A frameless motor that pans a camera head needs its housing closed, with the upper rotor bearing held in the closure.

Datum: the housing's rim, z = 0, up being outward. The housing is 83 mm outside and 70.05 mm inside, with four M3 threads on a 76.5 mm circle at 45°. The motor's windings end at z = −5 and leave a 53.6 mm opening. The bearing is a 6900, 10 × 22 × 6, with its outer ring at z = −4 to 2. It must be free to slide, pushed inward by a wave washer 21.6 mm in diameter and 1.2 mm high at work; the other bearing locates the rotor. The 10 mm shaft carries on up to a belt pulley, whose underside is at z = 9. Peak belt pull of 180 N puts about 270 N on this bearing. Inside a covered drum, twelve a year.

What matters is that the bearing seat runs true to the housing's bore, so I turn the spigot and the seat in one set-up from 6061.

The spigot is 70 mm in diameter and 2 mm deep, which stays 3 mm clear of the windings. A 30 mm boss in the middle reaches down to z = −4 and gives the bearing its full width. The seat is 22.01 mm, a hundredth over the ring, so the ring slides under the washer. Anodising would close that fit, so the piece is masked for it.

The seat ends at z = 3.2, leaving exactly bearing plus washer. Above it a lip with an 18 mm hole backs the washer and clears the shaft. The flange is 4 mm thick and the boss over the lip rises to 5.2 mm, 3.8 mm below the pulley. Four 3.4 mm holes take the screws.

CAD program (CadQuery, mm):

```python
"""Pan motor cap. Its bearing slides in the seat, under a wave washer; the housing's bearing locates the rotor."""

import cadquery as cq

PAN_MOTOR = 83
PAN_CAP_CIRCLE = 76.5
PAN_CAP = 4
PAN_STATOR = (70, 18, 28, 51, 0.6, 40, 2, 18, 20)
CLEAR = {2: 2.4, 2.5: 2.9, 3: 3.4, 4: 4.5, 5: 5.5, 8: 9}
BEARINGS = {"685": (5, 11, 5), "6001": (12, 28, 8), "6803": (17, 26, 5), "6900": (10, 22, 6), "7005": (25, 47, 12)}
SEAT_PLAY = 0.01
WAVE_WASHERS = {"685": (10.8, 8.6, 0.2, 0.8), "6900": (21.6, 17.8, 0.3, 1.2)}  # outside, inside, sheet and working height, behind those bearings
LEAD_IN = 0.4

(_, d, width), washer = BEARINGS["6900"], WAVE_WASHERS["6900"][3]
top = PAN_CAP + washer

hub = (d + 8) / 2
spigot = PAN_STATOR[0] / 2
rim = PAN_MOTOR / 2
seat = (d + SEAT_PLAY) / 2
seat_end = width - 4 + washer
bore = (d - 4) / 2

# The half section, with its edges broken
cap = (
    cq.Workplane("XZ")
    .polyline([
        # outside, upward
        (hub - LEAD_IN, -4), (hub, -4 + LEAD_IN),
        (hub, -2),
        (spigot - LEAD_IN, -2), (spigot, -2 + LEAD_IN),
        (spigot, 0),
        (rim - LEAD_IN, 0), (rim, LEAD_IN),
        (rim, PAN_CAP - LEAD_IN), (rim - LEAD_IN, PAN_CAP),
        (hub, PAN_CAP),
        (hub, top - LEAD_IN), (hub - LEAD_IN, top),
        # inside, downward
        (bore + LEAD_IN, top), (bore, top - LEAD_IN),
        (bore, seat_end + LEAD_IN), (bore + LEAD_IN, seat_end),
        (seat, seat_end),
        (seat, -4 + LEAD_IN), (seat + LEAD_IN, -4),
    ])
    .close()
    .revolve(360, (0, 0), (0, 1))
)

# Screw holes
cap = (
    cap.copyWorkplane(cq.Workplane("XY", origin=(0, 0, PAN_CAP)))
    .polarArray(PAN_CAP_CIRCLE / 2, 45, 360, 4)
    .hole(CLEAR[3], PAN_CAP)
)

result = cap
```
